This bracket carries a cable tray behind a gantry's beam.

The tray is a sheet channel 180 mm wide with a 3 mm floor. Its middle runs 135 mm behind the beam's flat rear face. Two tray lengths meet over a bracket, except at the tray's ends, and each is held by two M6 x 10 screws from above. The four holes form a rectangle, 40 mm along the beam and 140 mm across it, about the tray's middle. Tray, cables and energy chain weigh on one bracket with about 0.5 kN. Nobody can hold a nut underneath once the tray is full. The gantry stands in a hall with metal dust. Requirement: 200 a year.

The load is small: 0.5 kN at 135 mm is under 70 N m. What shapes the bracket is the four screws, which must find thread without a nut. A length of square tube, 80 x 80 x 6 in S235, does it in one piece. Its 6 mm wall gives M6 one full diameter of thread. A 4 mm wall would carry the weight but hold only four turns.

The 80 mm width takes both tray ends, with holes 20 mm to either side of the middle. The length is 225 mm, from the beam's face to the tray's far edge, so only the plug's flange sticks out. Measured from the free end, the holes lie at 20 and 160 mm.

The tube is sawn square, drilled 5 mm in a jig, tapped M6 and welded to the beam by one end. A plug closes the other against dust. At the tray's two ends a bracket holds only one length, and two more M6 x 10 screws close its spare holes.

The model, in FreeCAD:

```python
"""Tray bracket. z runs along the tube from its free end to the beam; the tray lies on the +y side, which is the top in use."""

import FreeCAD as App
import Part
from FreeCAD import Vector

Y, Z = Vector(0, 1, 0), Vector(0, 0, 1)
SIDES = (-1, 1)


class Tube:
    def __init__(self, w, h, wall, r):
        self.w, self.h, self.wall, self.r = w, h, wall, r


class Slab:
    def __init__(self, w, h, t):
        self.w, self.h, self.t = w, h, t


def grid(dx, dy, x=0, y=0):
    """The four corners of a rectangle about (x, y)."""
    return [(x + i * dx / 2, y + j * dy / 2) for i in SIDES for j in SIDES]


ARM_TIP = 1275
BEAM = Tube(300, 350, 8, 16)
BEAM_Y = ARM_TIP - BEAM.w / 2
BEAM_BACK = BEAM_Y - BEAM.w / 2
TRAY = Slab(180, 60, 3)
TRAY_Y = 840
TRAY_PITCH = 2320
TRAY_SCREWS = (2280, 140)
STRONG_TUBE = Tube(80, 80, 6, 12)
TRAY_BRACKET_LENGTH = BEAM_BACK - TRAY_Y + TRAY.w / 2


def rounded_bar(w, h, r, length):
    bar = Part.makeBox(w, h, length, Vector(-w / 2, -h / 2, 0))
    corners = [e for e in bar.Edges if e.BoundBox.ZLength > length / 2]
    return bar.makeFillet(r, corners)


def hollow(tube, length):
    outer = rounded_bar(tube.w, tube.h, tube.r, length)
    inner = rounded_bar(tube.w - 2 * tube.wall, tube.h - 2 * tube.wall, tube.r - tube.wall, length)
    return outer.cut(inner)


def drill(piece, points, d, depth):
    """Holes into the +y face of the piece, at points (x, z)."""
    top = STRONG_TUBE.h / 2
    holes = [Part.makeCylinder(d / 2, depth, Vector(x, top, z), -Y) for x, z in points]
    return piece.cut(holes)


TRAY_BRACKET_HOLES = grid(TRAY_PITCH - TRAY_SCREWS[0], TRAY_SCREWS[1], 0, TRAY.w / 2)

p = hollow(STRONG_TUBE, TRAY_BRACKET_LENGTH)
p = drill(p, TRAY_BRACKET_HOLES, 6, STRONG_TUBE.wall)

result = p
Part.show(result)
```
